- Joins a drone's carbon outer arm to its fold hinge.
- Datum: on the open arm's axis, beside the pivot; x outward, z up.
- Pivot: upright M6 screw at y = -28, between lugs whose inner faces are at z = ±14.
- Arm: tube 40 outside, 37 inside, cut and drilled to order, ending at x = 400.
- When open, the tube lies in a fixed half-shell of 40.1 bore, which is missing below y = -7 and starts from a block face at x = 9.
- The shell is 44.8 outside, with a right-hand thread of 49 over the crests, 6 pitch, from x = 16 to 48. It tapers from x = 55 to 42.2 at x = 62.
- A threaded sleeve screws over shell and this part together.
- Loads: 55 N m of upward bending when locked; 100 N down at x = 390 when folded.
- Cables, 10 mm thick with a 16 x 8 plug, pass through.
- 20,000 a year, outdoors.

I mould this half in PA6-GF30 straight onto the tube's end. The nylon fills the bore to x = 61 and flows through twelve 4.5 mm holes, three rows of four, which key it without glue. The cable way through it narrows to 28 mm, ample for the plug.

Outside, a tongue from x = 9.3 to 59 fills the shell's missing sector and continues its thread, nose taper included. It stops 0.2 short of the shell's edges, so the sleeve can close both on the tube.

Locked bending goes through shell and sleeve. Folded, the ear alone carries the arm, and 100 N at 390 mm twists it with 39 N m. So it fills the fork but for 0.3, and its web is wide and blended into the tongue. Three blind slots in its back prevent sink marks and leave the loaded front whole. I estimate 90 MPa there, against 100 to 110 for damp nylon, so this needs a test. The 6.1 pivot hole is drilled to size.

The model, in FreeCAD:

```python
"""Moving hinge."""

import math
import FreeCAD as App
import Part
from FreeCAD import Vector

RIB_DRAFT = 0.5
ARM_D = 40  # outside of the tube
OUTER_BORE = 37
PIVOT_OFFSET = 28
TIP = 400  # from the pivot
BLOCK_TO = 9
LUG_GAP = 14
EAR_R, EAR_PLAY, EAR_FRONT, EAR_BLEND = 8, 0.3, 8.9, 1.8
EAR_GROOVES, EAR_GROOVE_W, EAR_GROOVE_DEEP = (-7.5, -2.5, 2.5, 7.5), 2.2, 2
EAR_CORES, EAR_CORE_TO = (((-21, 0), (-18.6, 0), 3.6), ((-21.4, 7.4), (-17.6, 8.3), 3), ((-21.4, -7.4), (-17.6, -8.3), 3)), 4.8  # y and z of each slot's ends, and its width
CABLE_BORE = 29
CRADLE_EDGE = -7
SPIGOT_D, SPIGOT_TO, NOSE_FROM, NOSE_D, TONGUE_TO = 45, 62, 55, 42.2, 59
THREAD_D, THREAD_PITCH, THREAD_FROM, THREAD_TO = 49, 6, 16, 48
THREAD_CREST = 1.2
THREAD_FLANK = 30
FLANGE_FROM, TUBE_FROM, PLUG_TO = -1, 8, 61
KEY_HOLES, KEY_D = (24, 39, 54), 4.5  # the plug is moulded through these holes of the tube
PIVOT_HOLE = 6.1
FAR = 600

ORIGIN = Vector(0, 0, 0)
X = Vector(1, 0, 0)
Z = Vector(0, 0, 1)
ALONG_X = App.Rotation(Vector(1, 1, 1), 120)  # z to x, x to y, y to z
PIVOT = Vector(0, -PIVOT_OFFSET, 0)


def tan(degrees):
    return math.tan(math.radians(degrees))


def block(x0, x1, y0, y1, z0, z1):
    return Part.makeBox(x1 - x0, y1 - y0, z1 - z0, Vector(x0, y0, z0))


def bar(x0, x1, d):
    """A round bar along x, its seam clear of the keys and the ear."""
    return Part.makeCylinder(d / 2, x1 - x0, Vector(x0, 0, 0), X).rotated(ORIGIN, X, -45)


def outline(points):
    """A flat face through the points."""
    return Part.Face(Part.makePolygon([*points, points[0]]))


def helix_cut(r_tip, r_wide, tip, first, turns, pitch=THREAD_PITCH, flank=THREAD_FLANK):
    """Right-handed groove of a thread about x, one solid a turn: tip wide at r_tip, opening toward r_wide."""
    wide = tip + 2 * abs(r_wide - r_tip) * tan(flank)
    corners = [Vector(r_tip, 0, -tip / 2), Vector(r_wide, 0, -wide / 2), Vector(r_wide, 0, wide / 2), Vector(r_tip, 0, tip / 2)]
    section = Part.makePolygon([*corners, corners[0]])
    turn = Part.Wire(Part.makeHelix(pitch, pitch, r_tip)).makePipeShell([section], True, True)
    return [turn.transformed(App.Placement(Vector(first + k * pitch, 0, 0), ALONG_X).toMatrix()) for k in range(turns)]


def lock_barrel(within):
    """Spigot and thread that the two hinge halves share, along x, as far as they lie within a block."""
    root, crest = SPIGOT_D / 2, THREAD_D / 2
    slope = (crest - root) * tan(THREAD_FLANK)
    gap = THREAD_PITCH - THREAD_CREST - 2 * slope
    points = ((0, 4), (root - 0.1, 4), (root - 0.1, THREAD_FROM - slope), (crest, THREAD_FROM), (crest, THREAD_TO - slope), (root - 0.1, THREAD_TO), (root - 0.1, NOSE_FROM), (NOSE_D / 2, SPIGOT_TO), (0, SPIGOT_TO))
    barrel = outline([Vector(x, r, 0) for r, x in points]).revolve(ORIGIN, X, 360).common(within)
    for groove in helix_cut(root, crest + 0.3, gap, BLOCK_TO + THREAD_PITCH / 2, 7):
        barrel = barrel.cut(groove)
    return barrel


def ear_half(height):
    """The ear from the parting up: a knuckle, and a web that narrows along its back tangent to the flange."""
    root = CRADLE_EDGE - 0.3
    heel, toe = Vector(FLANGE_FROM, root, 0), Vector(EAR_FRONT, 4 - PIVOT_OFFSET, 0)
    back, front = (
        math.atan2(spot.y - PIVOT.y, spot.x) + turn * math.acos(EAR_R / (spot - PIVOT).Length)
        for spot, turn in ((heel, 1), (toe, -1))
    )
    levels = []
    for z in (0, height):
        inset = z * tan(RIB_DRAFT)
        r, x, y = EAR_R - inset, EAR_FRONT - inset, root - inset
        toe_y = PIVOT.y + (r - x * math.cos(front)) / math.sin(front)
        heel_x = (r - (y - PIVOT.y) * math.sin(back)) / math.cos(back)
        points = [
            PIVOT + Vector(0, 0, z),
            PIVOT + Vector(r * math.cos(front), r * math.sin(front), z),
            Vector(x, toe_y, z),
            Vector(x, y, z),
            Vector(heel_x, y, z),
            PIVOT + Vector(r * math.cos(back), r * math.sin(back), z),
        ]
        levels.append(Part.makePolygon([*points, points[0]]))
    web = Part.makeLoft(levels, True, True)
    knuckle = Part.makeCone(EAR_R, EAR_R - height * tan(RIB_DRAFT), height, PIVOT, Z, 360 - math.degrees(back - front))
    return web.fuse(knuckle.rotated(PIVOT, Z, math.degrees(back))).removeSplitter()


def make_outer_tube():
    """Roll-wrapped carbon tube, cut and drilled by its maker; in the hinge's frame."""
    tube = bar(TUBE_FROM, TIP, ARM_D).cut(bar(TUBE_FROM, TIP, OUTER_BORE))
    holes = [
        Part.makeCylinder(KEY_D / 2, ARM_D - 10, Vector(x, 0, 10)).rotated(ORIGIN, X, 90 * k)
        for x in KEY_HOLES
        for k in range(4)
    ]
    return tube.cut(holes)


def ear_grooves():
    """Round the knuckle only, with round ends: none notches the web or its root."""
    r = EAR_R - EAR_GROOVE_DEEP
    left, right = Vector(-r, -PIVOT_OFFSET, -20), Vector(r, -PIVOT_OFFSET, -20)
    knuckle = Part.Arc(left, Vector(0, -PIVOT_OFFSET - r, -20), right).toShape()
    sides = Part.makePolygon([right, Vector(r, 0, -20), Vector(-r, 0, -20), left])
    core = Part.Face(Part.Wire([knuckle, *sides.Edges])).extrude(Vector(0, 0, 40))
    half = EAR_GROOVE_W / 2
    for z in EAR_GROOVES:
        slots = []
        for x, end in ((-BLOCK_TO, -PIVOT_OFFSET), (BLOCK_TO, 2.5 - PIVOT_OFFSET)):
            low, high = Vector(0, end - half, z - half), Vector(0, end - half, z + half)
            tip = Part.Arc(low, Vector(0, end, z), high).toShape()
            rest = Part.makePolygon([high, Vector(0, end - FAR, z + half), Vector(0, end - FAR, z - half), low])
            slots.append(Part.Face(Part.Wire([tip, *rest.Edges])).extrude(Vector(x, 0, 0)))
        yield slots[0].fuse(slots[1]).cut(core).removeSplitter()


def ear_cores():
    """Blind slots with round ends keep the web from sinking, and leave its loaded front and edges whole"""
    for a, b, wide in EAR_CORES:
        a, b = Vector(0, *a), Vector(0, *b)
        side = X.cross((b - a).normalize())
        narrow = wide / 2 - (EAR_CORE_TO + BLOCK_TO) * tan(RIB_DRAFT)
        half = outline([a + X * x + side * y for x, y in ((-BLOCK_TO, 0), (-BLOCK_TO, wide / 2), (EAR_CORE_TO, narrow), (EAR_CORE_TO, 0))])
        pieces = []
        for spot, turn in ((a, 0), (b, 180)):
            face = half.rotated(a, X, turn)
            pieces.append(face.extrude(b - a))
            pieces.append(face.translated(spot - a).revolve(spot, X, 180))
        core = pieces[0].fuse(pieces[1:]).removeSplitter()
        yield core.makeFillet(wide / 2 - 0.3, [e for e in core.Edges if e.CenterOfMass.x > EAR_CORE_TO - 0.01])


def ear_blend():
    """The round corner between the ear and the tongue."""
    r, x = SPIGOT_D / 2 - 0.15, EAR_FRONT - 0.15
    start, end = Vector(x, r + EAR_BLEND, 0), Vector(x + EAR_BLEND, r, 0)
    near = EAR_BLEND * (1 - math.sqrt(0.5))
    corner = Part.Arc(start, Vector(x + near, r + near, 0), end).toShape()
    rest = Part.makePolygon([
        end,
        Vector(x + 3, r, 0),
        Vector(x + 3, 0, 0),
        Vector(TUBE_FROM - 2, 0, 0),
        Vector(TUBE_FROM - 2, r + EAR_BLEND + 0.1, 0),
        Vector(x, r + EAR_BLEND + 0.1, 0),
        start,
    ])
    ring = Part.Face(Part.Wire([corner, *rest.Edges])).revolve(ORIGIN, X, 360)
    return ring.common(block(0, FAR, -FAR, -10, 0.5 - LUG_GAP, LUG_GAP - 0.5))


def moving_hinge_body(to):
    """Flange, ear and threaded tongue, on a solid bar of the tube's size."""
    hinge = lock_barrel(block(BLOCK_TO + 0.3, TONGUE_TO, -FAR, CRADLE_EDGE - 0.2, -FAR, FAR))
    hinge = hinge.fuse(bar(FLANGE_FROM, to, ARM_D))
    hinge = hinge.fuse(ear_blend())
    ear = ear_half(LUG_GAP - 0.01).fuse(ear_half(LUG_GAP - EAR_PLAY).mirror(ORIGIN, Z))
    hinge = hinge.fuse(ear).removeSplitter()
    for hollow in (*ear_grooves(), *ear_cores()):
        hinge = hinge.cut(hollow)
    return hinge


def plug_core():
    length = PLUG_TO + EAR_R
    r = (CABLE_BORE + 0.7) / 2
    return Part.makeCone(r, r - length * tan(0.6), length, Vector(-EAR_R, 0, 0), X)


def make_moving_hinge():
    """Moulded into and onto the end of the carbon tube."""
    hinge = moving_hinge_body(PLUG_TO)
    hinge = hinge.cut(plug_core())
    hinge = hinge.cut(make_outer_tube())
    hinge = hinge.cut(Part.makeCylinder(PIVOT_HOLE / 2, 2 * LUG_GAP, PIVOT - Vector(0, 0, LUG_GAP)))
    return hinge.removeSplitter()


result = make_moving_hinge()
Part.show(result)
```
